People on the ground must be able to tell a hovering drone's front from its rear, so each front motor gets a bright marker beside it, 400 a year in all. Datum: where the motor's axis crosses the arm's axis, x outward along the arm, y sideways. The motor mount has an upright flat at y = 35, 16 mm high and centred on the arm, with M4 threads at x = 0 and 13. The motor above is 170 mm across from 76 mm up, and the marker has to show beyond it from below. Crews will lean on it when they fold the arm: take 100 N at its tip.

To show past a motor of 85 mm radius, the marker has to reach well out from the flat. I use a single strip of 5 mm 5052, left bright, with one bend. A foot lies on the mount, and from x = 33 a wing turns outward by 59° to a tip about 130 mm from the motor's axis, 45 mm beyond the can.

The hand load sets the thickness. 100 N at the tip acts about 93 mm from the outer screw. There the strip is 24 mm high less a 4.5 mm hole and its broken edges, so the stress is 116 MPa. In 3 mm sheet it would be about 325 MPa, and the fin would stay bent.

The wing's upper edge slopes down to leave about 5 mm at the tip, where little strength is needed. Left square, that end of about 5 x 5 mm would have sharp corners and edges, and could cut a hand that leans on it. So all corners of the flat blank are rounded to 2 mm, and the edges all round it, on both sides, are broken by 0.5 mm. The rims of the two holes lie under the screw heads and on the mount. The inside bend radius equals the thickness. It lies 24 mm high about the arm's axis, far below the motor can.

The part in build123d (millimetres):

```python
"""Tip fin. The small bright fin beside each front motor."""

import math
from typing import NamedTuple
from build123d import *

class Bore(NamedTuple):
    """A hole from `at` along `way`. kind: through, ream, seat (flat floor), sunk, tap or tap through."""

    at: tuple
    way: tuple
    d: float
    depth: float
    kind: str = "through"


def tan(degrees):
    return math.tan(math.radians(degrees))


UP = (0, 0, 1)
AFT = (0, 1, 0)
PITCH = {3: 0.5, 4: 0.7, 5: 0.8, 6: 1, 8: 1.25, 10: 1.5}
CLEAR = {3: 3.4, 4: 4.5, 5: 5.5, 6: 6.6, 8: 9, 10: 11}
LEAD = 0.5  # lead-in of bores and spigots
MOUNT_SIDE = 35
FIN_SCREW_XS = (0, 13)
FIN_KNEE = 33
FIN_TIP = (75, 106)
FIN_H = 24
FIN_END = 5
FIN_T = 5
FIN_ROUND, FIN_BREAK = 2, 0.5  # corners and edges, for the hands that lean on it
FIN_HOLES = [Bore((x, MOUNT_SIDE, 0), AFT, CLEAR[4], FIN_T) for x in FIN_SCREW_XS]


def outline(corners, plane=Plane.XY):
    """A sketch through corners (u, v) or (u, v, radius)."""
    with BuildSketch(plane) as sketch:
        Polygon(*[corner[:2] for corner in corners], align=None)
        for u, v, *radius in corners:
            if radius:
                fillet(sketch.vertices().sort_by_distance((u, v, 0))[0], radius[0])
    return sketch.sketch


def drill(holes):
    """Cuts the holes; reamed holes and seats get a lead-in, blind tapped ones end in the drill's point."""
    cutters = []
    for at, way, d, depth, kind in holes:
        r = d / 2
        if kind == "tap":
            core, floor = r - PITCH[d] / 2, depth + 3 * PITCH[d]
            profile = [(r, -0.1), (r, depth), (core, depth), (core, floor), (0, floor + core * tan(20))]
        elif kind == "sunk":
            head = 1.12 * (d - 0.5) + 0.1
            profile = [(head + 0.1, -0.1), (r, head - r), (r, depth + 0.1), (0, depth + 0.1)]
        else:
            end = depth if kind == "seat" else depth + 0.1
            mouth = [(r + LEAD + 0.1, -0.1), (r, LEAD)] if kind in ("ream", "seat") else [(r, -0.1)]
            profile = [*mouth, (r, end), (0, end)]
        section = Face(Wire.make_polygon([(u, 0, v) for u, v in [(0, -0.1), *profile]]))
        cutters.append(Plane(at, z_dir=way) * Solid.revolve(section, 360, Axis.Z))
    add(cutters, mode=Mode.SUBTRACT)


def bent(path, thickness, radius, plane):
    """The section of a strip that follows a path; its thickness lies to the path's left."""
    points = [Vector(*point) for point in path]
    ways = [(b - a).normalized() for a, b in zip(points, points[1:])]
    lefts = [Vector(-way.Y, way.X) for way in ways]
    near, far = [(*path[0],)], [tuple(points[0] + lefts[0] * thickness)[:2]]
    for k, point in enumerate(points[1:-1]):
        turns_left = ways[k].cross(ways[k + 1]).Z > 0
        mitre = (lefts[k] + lefts[k + 1]) / (1 + lefts[k].dot(lefts[k + 1]))
        near.append((point.X, point.Y, radius + thickness * turns_left))
        far.append((*tuple(point + mitre * thickness)[:2], radius + thickness * (not turns_left)))
    return outline([*near, (*path[-1],), tuple(points[-1] + lefts[-1] * thickness)[:2], *far[::-1]], plane)


def fin_strip():
    return [(FIN_SCREW_XS[0] - 6, MOUNT_SIDE), (FIN_KNEE, MOUNT_SIDE), FIN_TIP], FIN_T, FIN_T, Plane.XY


way = Vector(FIN_TIP[0] - FIN_KNEE, FIN_TIP[1] - MOUNT_SIDE)
with BuildPart() as fin:
    extrude(bent(*fin_strip()), amount=FIN_H / 2, both=True)
    wing = Plane((FIN_KNEE, MOUNT_SIDE, 0), x_dir=way, z_dir=way.cross(Vector(UP)))
    extrude(
        outline([(16, FIN_H / 2), (way.length + 1, FIN_END - FIN_H / 2), (way.length + 1, FIN_H), (16, FIN_H)], wing), amount=2 * FIN_T,
        both=True, mode=Mode.SUBTRACT,
    )
    fillet(fin.edges().filter_by(lambda edge: abs(edge.length - FIN_T) < 0.01), FIN_ROUND)  # the corners of the blank
    chamfer(fin.edges().filter_by(Axis.Z).group_by(Axis.X)[0], FIN_BREAK)  # from the foot's end it follows the smooth outline all round
    drill(FIN_HOLES)

result = fin.part
```
